The back of a powered hand prosthesis must be closed by a cover that a dealer can remove to reach board and motors. Datum: wrist axis, z toward the fingers, y toward the back, mm. Make 150 a year.

- Frame: back face at y −5.8, 4.5 thick. M2.5 fixings at (x, z) −10.8, 77; 26.6, 77; 18, 19 thread into the palm cover, from y −10.3 on; one at −18, 19 threads into the frame.
- 12 mm motors, centred near y 7, leave about 6.3 between them at the tighter upper fixing, 26.6, 77. The flange of the little finger's bearing cap, 14.6 across, sits on top of its motor and comes within 2.46 of that fixing's axis.
- Board: outer face at y 15.5, plus parts.
- Wrist plate rim: 55 across, z 5.3 to 11, M2.5 threads at z 8.3, 30° either side of the back's middle.
- Four finger barrels, 16 wide, pass through its upper end.
- It meets the palm cover all round. Palm width 100 at most.
- Knocks and sweat.

Removing this cover is the first step toward board and motors, so all its screws are reached from outside. Four pillars run from the skin down to the frame's back face. The screws clamp through them, and the 1.8 mm shell is not bent when they are tightened.

Between the motors there is little room, so each pillar is 5.2 mm across at its foot and widens to 7.6 mm under the screw's head. At 26.6, 77 this is still too thick: a round pillar would run 0.14 mm into the flange of the little finger's bearing cap. So this pillar has a flat 2.2 mm from its axis, from the foot up to y 12, facing the flange (about 31° from +x toward the fingers); that leaves 0.25 mm of air, and 0.8 mm of wall round the screw's hole. Two small pads at the wrist bear on the plate's rim and take one short screw each.

A gap of 0.15 mm to the palm cover allows for print tolerance and paint. The joint over the knuckles is carried on across the back as a groove 0.8 mm wide and 0.6 mm deep, so that it reads as one line.

The piece is printed in PA12 powder and painted. Pillars, pads and curved skin come out in one piece without tooling.

The model, in CadQuery:

```python
"""Back cover."""

import math
import cadquery as cq

MODULE = 0.8
WORM_PITCH_D = 9
FINGER_TEETH = 19
HUB_R = 5
FINGER_CENTRES = (MODULE * FINGER_TEETH + WORM_PITCH_D) / 2
BARREL_W = 16
END_HEAD = (4, 0.5)
KNUCKLES = ((-19.6, 102.5, 1.5), (0.2, 102, 3.5), (20, 99.5, 6.5), (39.6, 96, 11))  # x, z, fan
KNUCKLE_Y = -5
KNUCKLE_W = 16
PALM_ROWS = ((5.5, -30, 30, -30, 30, 2, 2, 0), (8, -30.6, 30.6, -30, 30, 2, 2, 0), (13, -35.5, 36, -30, 29.6, 2.1, 2.2, 0),
             (19, -38, 39.5, -29, 29, 2.3, 2.6, 0), (31, -38, 42.5, -25.5, 27.8, 2.7, 3.4, 0), (45, -36.5, 45, -21, 26.3, 3.3, 4.6, 1),
             (61, -35, 47, -18, 24, 3.7, 4.6, 3), (76, -33.5, 49.3, -17, 21.8, 4.2, 4.6, 5), (87, -32.5, 50.5, -16.3, 19.7, 4.4, 4.6, 6.5),
             (93, -31.5, 50, -15, 19.2, 4.4, 4.6, 7), (97.5, -29.5, 48.2, -11.8, 17.2, 5, 5.5, 7))
COVER_WALL, COVER_SEAM_Y, CAP_SEAM_Z = 1.8, 10, 88.5
PAD_SUNK = 0.6
CHASSIS_Y = (-10.3, -5.8)
COVER_SCREWS, COVER_SEATS_Y = ((-10.8, 77), (26.6, 77), (18, 19), (-18, 19)), (16, 16, 16, 20)
RIM_D = (48, 55)
RIM_SCREWS, RIM_SCREW_Z, RIM_SCREW_R = (60, 120), 8.3, 29.8


def polar(radius, angle):
    return radius * math.cos(math.radians(angle)), radius * math.sin(math.radians(angle))


def rounded(corners):
    """A polygon through corners (x, y, radius)."""
    sketch = cq.Sketch().polygon([(x, y) for x, y, _ in corners + corners[:1]])
    for x, y, radius in corners:
        if radius:
            sketch = sketch.vertices(cq.NearestToPointSelector((x, y, 0))).fillet(radius).reset()
    return sketch


def rod(at, way, d, length):
    return cq.Workplane(obj=cq.Solid.makeCylinder(d / 2, length, cq.Vector(*at), cq.Vector(*way)))


def bore(body, at, way, *steps):
    """Cuts a hole in steps (diameter, depth) from its mouth."""
    for d, end in steps:
        body = body.cut(rod(at, way, d, end))
    return body


def between(rows, s):
    """The row at s (0 to 1) on smooth curves through the rows, which never overshoot them."""
    steps = [math.hypot(b[0] - a[0], max(abs(v - u) for u, v in zip(a[1:5], b[1:5]))) for a, b in zip(rows, rows[1:])]
    rates = [[(v - u) / h for u, v in zip(a, b)] for a, b, h in zip(rows, rows[1:], steps)]
    slopes = [rates[0], *([2 * p * q / (p + q) if p * q > 0 else 0 for p, q in zip(a, b)] for a, b in zip(rates, rates[1:])), rates[-1]]
    run, k = s * sum(steps), 0
    while k < len(steps) - 1 and run > steps[k]:
        run, k = run - steps[k], k + 1
    t, h = run / steps[k], steps[k]
    return [(1 + 2 * t) * (1 - t) ** 2 * a + t * (1 - t) ** 2 * h * p + t * t * (3 - 2 * t) * b + t * t * (t - 1) * h * q
            for a, b, p, q in zip(rows[k], rows[k + 1], slopes[k], slopes[k + 1])]


def oval(plane, x0, x1, y0, y1, front=2, back=2):
    """A section of a skin; front and back say how full its halves are: 2 is an ellipse, 5 nearly square."""
    points, mid = [], (y0 + y1) / 2
    for k in range(28):
        c, s = polar(1, 90 + k * 360 / 28)
        n = back if s > 0 else front
        r = (abs(c) ** n + abs(s) ** n) ** (-1 / n)
        points.append(plane.toWorldCoords(((x0 + x1) / 2 + (x1 - x0) / 2 * r * c, mid + (y1 - y0) / 2 * r * s, 0)))
    return cq.Wire.assembleEdges([cq.Edge.makeSpline(points, periodic=True, parameters=list(range(29)))])


def palm_rows(inset):
    """The palm's rows, set in by a wall; a room runs past both ends."""
    rows = []
    for k, row in enumerate(PALM_ROWS):
        a, b = PALM_ROWS[max(k - 1, 0)], PALM_ROWS[min(k + 1, len(PALM_ROWS) - 1)]
        sides = [row[i] + inset * math.hypot(1, (b[i] - a[i]) / (b[0] - a[0])) * (1 if i % 2 else -1) for i in range(1, 5)]
        past = 0.3 * (inset > 0) * ((k == len(PALM_ROWS) - 1) - (k == 0))
        rows.append((row[0] + past, *sides, *row[5:]))
    return rows


def palm_plane(z, drop):
    """The knuckle line drops toward the little finger and toward the palm."""
    slope = math.tan(math.radians(drop))
    return cq.Plane(origin=(0, 0, z), xDir=(1, 0, -slope), normal=(slope, -slope, 1))


def palm_skin(inset=0, count=30):
    """A smooth solid through the palm's rows."""
    rows, sections = palm_rows(inset), []
    for k in range(count):
        z, *row, drop = between(rows, k / (count - 1))
        sections.append(oval(palm_plane(z, drop), *row))
    return cq.Workplane(obj=cq.Solid.makeLoft(sections))


def palm_shell():
    """Both covers as one: a hollow skin with a roof between the knuckles."""
    above = cq.Workplane(palm_plane(PALM_ROWS[-1][0] - 1.5, PALM_ROWS[-1][-1])).rect(200, 200).extrude(20)
    shell = palm_skin().cut(palm_skin(COVER_WALL).cut(above))

    # a finger's barrel with its play: flat flanks and a round back toward +y
    barrel = BARREL_W / 2 + 0.3
    front, back = -HUB_R - 0.2, FINGER_CENTRES + barrel
    outline = rounded([(barrel, front, 0), (barrel, back, barrel - 0.02), (-barrel, back, barrel - 0.02), (-barrel, front, 0)])
    opening = cq.Workplane("XY", origin=(0, 0, -14)).placeSketch(outline).extrude(22)

    clear = HUB_R + 0.5
    notch = (
        cq.Workplane("YZ")
        .placeSketch(rounded([(-15, -clear, 0), (clear, -clear, clear - 0.2), (clear, 9, 0), (-15, 9, 0)]))
        .extrude(KNUCKLE_W / 2 + END_HEAD[1] + 0.2, both=True)
    )
    for x, z, fan in KNUCKLES:
        place = cq.Location((x, KNUCKLE_Y, z), (0, 1, 0), fan)
        shell = shell.cut(cq.Workplane(obj=opening.val().moved(place)))
        shell = shell.cut(cq.Workplane(obj=notch.val().moved(place)))
    return shell


def palm_side(gap):
    """The room that the palm cover takes; the back cover keeps the knuckle cap and a strip along the little finger's edge."""
    side = (
        cq.Workplane("YZ")
        .placeSketch(rounded([(-50, 0, 0), (gap, 0, 0), (gap, 12, 5), (COVER_SEAM_Y + gap, 21, 8), (COVER_SEAM_Y + gap, 110, 0), (-50, 110, 0)]))
        .extrude(60, both=True)
    )
    cap = (
        cq.Workplane("XY", origin=(0, 0, CAP_SEAM_Z + gap))
        .transformed(rotate=(0, 6, 0))
        .moveTo(0, 20.5 + gap)
        .rect(140, 60)
        .extrude(40)
    )
    strip = (
        cq.Workplane("YZ", origin=(25, 0, 0))
        .placeSketch(rounded([(gap - 2, 26 + gap, 6), (30, 26 + gap, 0), (30, 90, 0), (gap - 2, 73 - gap, 6)]))
        .extrude(40)
    )
    return side.cut(cap).cut(strip)


cover = palm_shell().cut(palm_side(0.15))

# the knuckle cap's seam runs on over the back
seam = (
    cq.Workplane("XY", origin=(0, 0, CAP_SEAM_Z))
    .transformed(rotate=(0, 6, 0))
    .workplane(offset=-0.45)
    .box(120, 60, 0.8, centered=(True, True, False))
)
cover = cover.cut(seam.cut(palm_skin(PAD_SUNK)))

within = palm_skin(COVER_WALL / 2)
for (x, z), seat in zip(COVER_SCREWS, COVER_SEATS_Y):  # pillars that bear on the chassis
    pillar = (
        cq.Workplane("XY", origin=(x, 0, z))
        .polyline([(0, CHASSIS_Y[1]), (2.6, CHASSIS_Y[1]), (2.6, seat - 3), (3.8, seat - 1.5), (3.8, 40), (0, 40)])
        .close()
        .revolve(360, (0, 0, 0), (0, 1, 0))
    )
    cover = cover.union(pillar.intersect(within))
    cover = bore(cover, (x, 40, z), (0, -1, 0), (5, 40 - seat), (2.8, 50))

x, z = COVER_SCREWS[1]  # this pillar has a flat that clears the flange of the little finger's bearing cap
flat = (
    cq.Workplane("XY")
    .box(1, 12 - CHASSIS_Y[0], 6, centered=False)
    .translate((2.2, CHASSIS_Y[0], -3))
    .rotate((0, 0, 0), (0, 1, 0), -31)
    .translate((x, 0, z))
)
cover = cover.cut(flat)

for angle in RIM_SCREWS:  # pads that bear on the wrist plate's rim
    cover = cover.union(rod((*polar(RIM_D[1] / 2 + 0.05, angle), RIM_SCREW_Z), (*polar(1, angle), 0), 5.2, 1.8))
    cover = bore(cover, (*polar(35, angle), RIM_SCREW_Z), (*polar(-1, angle), 0), (5, 35 - RIM_SCREW_R), (2.8, 9))

result = cover
```
